Under the wall of a mains hand tool, one piece must link a thumb slider to the electrics. x runs aft from the nose, z from the spindle axis toward the slider.

It swings 15° each way about a lengthwise axis at z −7, with off toward +y, in a track of radius 25.8. A rail at x 120.35 bounds it. The wall's slot, x 108.75 to 111.25 and y ±8.9, must stay closed.

- Slider stem, x 110: 2 x 4.5, split, necked to 3.6, barbs catching at z 13.6.
- Potentiometer lever, x 111: 4 wide, top z 11, travel ±5.
- Mains switch plunger: x 119, y −3.5, top z 8.2; trips at 1 of 2.6 mm; closed within 6° of off.
- Full-speed plunger, same stroke: x 113.2, y −15.9; closed only at the far end.
- Detent at x 106.7: ball 2.5, spring 2.4 x 5.3, notch in the track.

Thumb load 10 N; 5,000 yearly.

All the jobs follow one swing, so one moulding does them and they cannot get out of step. It works among live parts, hence flame-retardant ABS.

The top is a curved shutter, 1.3 mm thick, with 0.15 mm play in the track. It reaches 15.7 mm to each side. Swung 15°, its trailing edge still covers 9.9 mm, beyond the slot's 8.9 mm.

A stepped hole takes the stem, and the barbs catch beneath it. Below, a fork with 4.8 mm between its jaws drives the 4 mm lever. Its mouth flares to 6.2 mm, because the fork tilts and the lever does not.

A lobe with a 24° ramp presses the mains plunger down. Its face then follows a 14.15 mm radius about the swing axis. The plunger is 1.3 mm in at the first speed and stays 1.55 mm in at the others. A separate foot reaches the second plunger only at the end of the swing. A 2.6 mm pocket carries the ball and its spring.

The model, in CadQuery:

```python
"""Switch cam."""

import math
import cadquery as cq

WALL = 2.2
DRAFT = 0.6
TALL = 30
SLIDER_X = 108
ARC_Z = -7
SWING = 15
DISH_R = 28
TRACK_R = DISH_R - WALL
SLIDE_PLAY = 0.15
STEM_X, STEM, STEM_Z = 110, (2, 4.5), 17.4
CLIP_Y = 1.8
CLIP_Z = 13.6
SHUTTER, SHUTTER_T = [(104.3, 15.7), (114, 15.7), (115, 9), (120.2, 9)], 1.3  # closes the slot at every setting
SHUTTER_R = TRACK_R - SLIDE_PLAY
FORK, FORK_W = [(3.1, 9.3), (2.42, 10.5), (2.4, CLIP_Z)], 8  # y, z of the jaws round the potentiometer's lever
BALL_X = 106.7
BALL_D = 2.5
BALL_POCKET = 2.7
DETENT_D = 2.4
DETENT_WIRE = 0.35
DETENT_L = 5.3
BALL_Z = ARC_Z + TRACK_R - BALL_D / 2
DETENT_Z = BALL_Z - math.sqrt(BALL_D**2 - (DETENT_D - 2 * DETENT_WIRE)**2) / 2 - DETENT_L
BOARD_Z = -7
POT_X = 111
SWITCH_X, SWITCH_Y, SWITCH = 119, -1, (6.4, 19.8, 10.2)
PLUNGER_Y = -3.5
PLUNGER_D = 2
PLUNGER_R = 0.9
PLUNGER_H = 5
PLUNGER_PRESS = 1.55
PLUNGER_Z = BOARD_Z + SWITCH[2] + PLUNGER_H - PLUNGER_PRESS
CAM_R = math.hypot(PLUNGER_D / 2 - PLUNGER_R - PLUNGER_Y, PLUNGER_Z - PLUNGER_R - ARC_Z) + PLUNGER_R
BYPASS_X, BYPASS_Y = 115.7, -15.9  # the second switch lies lengthwise, and bridges the triac at the top mark
FOOT_X = BYPASS_X + PLUNGER_Y - SWITCH_Y
CAM_T, DWELL, RAMP, RAMP_L = 2.2, 21.5, 24, 3


def block(x, y, length, width, z=0, top=TALL, taper=0):
    """A block that is length by width at z, with sharp corners all the way up."""
    lean = (top - z) * math.tan(math.radians(taper))
    return (
        cq.Workplane("XY", origin=(x, y, z))
        .rect(length, width)
        .workplane(offset=top - z)
        .rect(length - 2 * lean, width - 2 * lean)
        .loft(ruled=True)
    )


def post(x, y, d, z=0, top=TALL, taper=0):
    """A round boss, peg or hole that is d across at z."""
    lean = (top - z) * math.tan(math.radians(taper))
    return cq.Workplane(obj=cq.Solid.makeCone(d / 2, d / 2 - lean, top - z, cq.Vector(x, y, z)))


def along(points, x, length):
    """An end view (y, z), drawn along the body to both sides of x."""
    return cq.Workplane("YZ", origin=(x - length / 2, 0, 0)).polyline(points).close().extrude(length)


def mirrored(half):
    return half + [(-y, z) for y, z in half[::-1] if y]


def arc(radius):
    """All that lies within a radius of the axis about which the slider swings."""
    plane = cq.Plane(origin=(SLIDER_X - TALL, 0, ARC_Z), xDir=(0, 0, -1), normal=(1, 0, 0))
    return cq.Workplane(plane).circle(radius).extrude(2 * TALL)


def swung(y, radius, angle):
    """Where a point of the slider lies (y, z) when that is swung toward +y."""
    sin, cos = math.sin(math.radians(angle)), math.cos(math.radians(angle))
    return y * cos + radius * sin, ARC_Z + radius * cos - y * sin


(y, z), slope = swung(0, CAM_R, -DWELL), math.radians(RAMP - SWING)
toe = (y - RAMP_L * math.cos(slope), z + RAMP_L * math.sin(slope))
sole = [swung(BYPASS_Y + dy, PLUNGER_Z - ARC_Z, SWING) for dy in (-2.4, 1.1)]
lobe = (
    along([(0, ARC_Z), (y, z), toe, (toe[0] - 0.3, TALL), (2, TALL)], SWITCH_X, CAM_T + 1)
    .intersect(block(SWITCH_X, 0, CAM_T - 0.2, 60, taper=-DRAFT))
    .cut(arc(CAM_R))
)
foot = (
    along([*sole, (sole[1][0] + 0.3, TALL), (sole[0][0] - 0.3, TALL)], FOOT_X, 5)
    .intersect(block(FOOT_X - 0.2, 0, CAM_T - 0.6, 60, taper=-DRAFT))
)
shutter = (
    cq.Workplane("XY")
    .polyline(SHUTTER + [(x, -y) for x, y in SHUTTER[::-1]])
    .close()
    .extrude(TALL)
    .intersect(arc(SHUTTER_R).cut(arc(SHUTTER_R - SHUTTER_T)))
)
cam = (
    block(POT_X - 0.6, 0, 5, FORK_W, FORK[0][1], taper=-DRAFT)
    .union(post(BALL_X, 0, BALL_POCKET + 1.8, FORK[0][1], taper=-DRAFT))
    .union(lobe)
    .union(foot)
    .intersect(arc(SHUTTER_R - SHUTTER_T / 2))
    .union(shutter)
    .cut(along(mirrored(FORK), STEM_X + 2, STEM[0] + 4.2))
    .cut(block(STEM_X, 0, STEM[0] + 0.2, STEM[1] + 0.1, STEM_Z - 0.6, taper=-DRAFT))
    .cut(block(STEM_X, 0, STEM[0] + 0.05, 2 * CLIP_Y + 0.1, CLIP_Z - 0.5, taper=-DRAFT))
    .cut(post(BALL_X, 0, BALL_POCKET - 0.1, DETENT_Z, taper=-DRAFT))
)

result = cam
```
